A mower's engine stands on this plate, with the blade beneath. Dimensions are from the blade's axis, x rearward. One per machine, 300 a year.

- Engine: 15.5 kg, 3,000 rpm, three M8 bolts on a 203 mm circle, 32 mm shaft boss.
- Generator: shaft at x 285, M8 bolts at y ±80. It slides 12 mm either way to tension a belt below the plate, and is lowered in from above with its 60 mm pulley already on its 17 mm shaft.
- Below: a round skirt of 283 mm outer radius, and a square bay out to x 335, y ±64.
- Above: hanger plates at y ±265 to ±273, x −96 to 293. Four stiffening ribs cross in a square at ±122 mm.
- A belt pan is screwed on from below with M6 at x 100 and 230, y ±73.
- The tracks' inner edges run at y ±300.
- Rain must not stand on it.

All the neighbours meet this part on one flat face or the other, so it is a plain laser-cut plate. It is 4 mm S235, which welds readily to skirt, ribs and hangers and holds four turns of an M6 thread for the belt pan.

The outline joins a 568 mm disc, 1 mm larger in radius than the skirt, to a rectangle under the hangers. That leaves 5 mm outside each hanger for a weld and 16 mm to the tracks. At the rear it narrows and ends at x 347, 12 mm past the bay.

A 60 mm hole clears the engine's shaft boss. The generator's opening is a 78 × 66 mm slot, longer in the sliding direction. It lets the 60 mm pulley through with 3 mm to spare at each side, and the shaft stays well clear at either end of its travel.

The crossed ribs form a basin around the engine, so four 8 mm drains sit just inside its corners.

The model, in FreeCAD:

```python
"""Deck top."""

import math
import FreeCAD as App
import Part
from FreeCAD import Vector

CLEAR = {3: 3.4, 4: 4.5, 5: 5.5, 6: 6.6, 8: 9, 10: 11, 12: 13.5}  # clearance holes
RAIL_Z = 330
DRAIN = 8
CRANK_X = (-214, 139)
CRANK_ARM = (76, -68)
CRANK_Y = 274
CUTTER_X = -60
DECK_Z = 116
DECK_T = 4
DECK_R = 283
RIB_AT = 122
HANGER_T, HANGER_Y = 8, CRANK_Y - 9
DECK_PINS = [(x + CRANK_ARM[0] - CUTTER_X, RAIL_Z + CRANK_ARM[1] - DECK_Z) for x in CRANK_X]
ENGINE_BOLTS = [(101.5 * math.cos(a), 101.5 * math.sin(a)) for a in map(math.radians, (60, 180, 300))]  # 203 circle
GENERATOR_X = 285
GENERATOR_EARS = 160
GENERATOR_SLIDE = 24
GUARD_SCREWS = [(x, y) for x in (100, 230) for y in (-73, 73)]


def square(side):
    return [(a * side / 2, b * side / 2) for a in (-1, 1) for b in (-1, 1)]


def mirrored(half):
    """A whole outline from the half of it on the +v side."""
    return [*half, *[(p[0], -p[1], *p[2:]) for p in reversed(half)]]


def outline(corners, height):
    """A plate through corners (u, v, radius)."""
    points = [Vector(u, v, 0) for u, v, radius in corners]
    plate = Part.Face(Part.makePolygon(points + points[:1])).extrude(Vector(0, 0, height))
    for u, v, radius in corners:
        middle = Vector(u, v, height / 2)
        edge = min(plate.Edges, key=lambda e: e.CenterOfMass.distanceToPoint(middle))
        plate = plate.makeFillet(radius, [edge])
    return plate


def slot(length, width, x, y, start, end):
    """A round-ended slot along x, centred on (x, y)."""
    r = width / 2
    a = length / 2 - r
    wire = Part.Wire([
        Part.LineSegment(Vector(x - a, y - r, start), Vector(x + a, y - r, start)).toShape(),
        Part.Arc(Vector(x + a, y - r, start), Vector(x + a + r, y, start), Vector(x + a, y + r, start)).toShape(),
        Part.LineSegment(Vector(x + a, y + r, start), Vector(x - a, y + r, start)).toShape(),
        Part.Arc(Vector(x - a, y + r, start), Vector(x - a - r, y, start), Vector(x - a, y - r, start)).toShape(),
    ])
    return Part.Face(wire).extrude(Vector(0, 0, end - start))


def holes(d, spots, start=-1, end=DECK_T + 1):
    return [Part.makeCylinder(d / 2, end - start, Vector(x, y, start)) for x, y in spots]


side, front, rear = HANGER_Y + HANGER_T + 5, DECK_PINS[0][0] - 24, DECK_PINS[1][0] + 24
top = Part.makeCylinder(DECK_R + 1, DECK_T)
top = top.fuse(outline(mirrored([(front, side, 8), (rear, side, 10), (rear, 125, 10), (GENERATOR_X + 62, 85, 15)]), DECK_T))
top = top.removeSplitter()
top = top.cut([
    *holes(60, [(0, 0)]),
    slot(66 + GENERATOR_SLIDE / 2, 66, GENERATOR_X, 0, -1, DECK_T + 1),
    *holes(CLEAR[8], [*ENGINE_BOLTS, *[(GENERATOR_X, s * GENERATOR_EARS / 2) for s in (-1, 1)]]),
    *holes(6, GUARD_SCREWS),
    *holes(DRAIN, square(2 * RIB_AT - 32)),
])

result = top
Part.show(result)
```
